Forty times a year an unmanned aircraft needs a tray for the electronics in its narrowing nose, removable from above. Taking the middle of the front pair of M5 mounting screws as datum, with x aft, the screws sit at x = 0 and 220 mm, 60 mm each side; a circuit board (96 x 140 mm, M3 holes on 86 x 90) stands above and a converter (holes on 80 x 40) hangs below, both centred on x = 82; an autopilot on rubber mounts (50 x 34) is centred on x = 171; a 70 x 44 mm radio lies at x = 174, 88 mm to starboard, and a 90 x 36 mm battery at x = 182, 86 mm to port, both glued down. Together they weigh 0.8 kg and see 3 g on landing, and the room is 115 mm each side at x = 16, 175 mm at the rear, and ends at a frame at x = 234.

Light units on a flat grid of holes call for a plain plate. I laser-cut it from 4 mm birch plywood, which insulates, and varnish it.

The outline is a trapezium 261 mm long, 144 mm wide in front and 260 mm behind. It follows the nose and leaves room at both sides for cables. At the rear it is wide enough for radio and battery to lie beside the autopilot.

The four mounting holes are 5.5 mm and the twelve for the units 3.4 mm. Six rounded windows between the hole groups take out about a fifth of the area.

The weakest section, across three windows, keeps about 90 mm of wood. With 24 N in the middle of the 220 mm span, the stress is 1,320 N mm / (90 x 4² / 6) = 5.5 MPa, so thicker wood would only add mass.

The part in build123d (millimetres):

```python
"""Avionics tray, from z = 0 upward. x is counted along the whole aircraft, so the middle of the front mounting screws lies at x = -1096; y points to starboard."""

from build123d import *

PLY = 4
SIDES = (1, -1)
TRAY_X, TRAY_SCREWS_X, TRAY_SCREWS_Y = (-1125, -864), (-1096, -876), 60
TRAY_WINDOWS = ((-1014, 0, 64, 28), (-1008, 70, 62, 32), (-1008, -70, 62, 32), (-925, 0, 34, 22), (-922, 44, 64, 28), (-922, -44, 64, 28))  # x, y, length, width
AUTOPILOT_AT = (-925, 0)
AUTOPILOT_HOLES = (50, 34)
BOARD_AT = (-1014, 0)
BOARD_HOLES = (86, 90)
CONVERTER_HOLES = (80, 40)


def grid(along_x, along_y):
    return [(i * along_x / 2, j * along_y / 2) for i in (-1, 1) for j in (-1, 1)]


def tray_screws():
    return [(x, side * TRAY_SCREWS_Y) for x in TRAY_SCREWS_X for side in SIDES]


def damper_spots():
    return [(AUTOPILOT_AT[0] + x, y) for x, y in grid(*AUTOPILOT_HOLES)]


def standoff_spots():
    return [(BOARD_AT[0] + x, y) for x, y in grid(*BOARD_HOLES)]


def converter_spots():
    """The converter hangs under the tray."""
    return [(BOARD_AT[0] + x, y) for x, y in grid(*CONVERTER_HOLES)]


with BuildPart() as p:
    with BuildSketch() as s:
        Polygon((TRAY_X[0], -72), (TRAY_X[1], -130), (TRAY_X[1], 130), (TRAY_X[0], 72), align=None)
        fillet(s.vertices(), 8)
        with Locations(*tray_screws()):
            Circle(2.75, mode=Mode.SUBTRACT)
        with Locations(*damper_spots(), *standoff_spots(), *converter_spots()):
            Circle(1.7, mode=Mode.SUBTRACT)
        for x, y, length, width in TRAY_WINDOWS:
            with Locations((x, y)):
                RectangleRounded(length, width, 8, mode=Mode.SUBTRACT)
    extrude(amount=PLY)

result = p.part
```
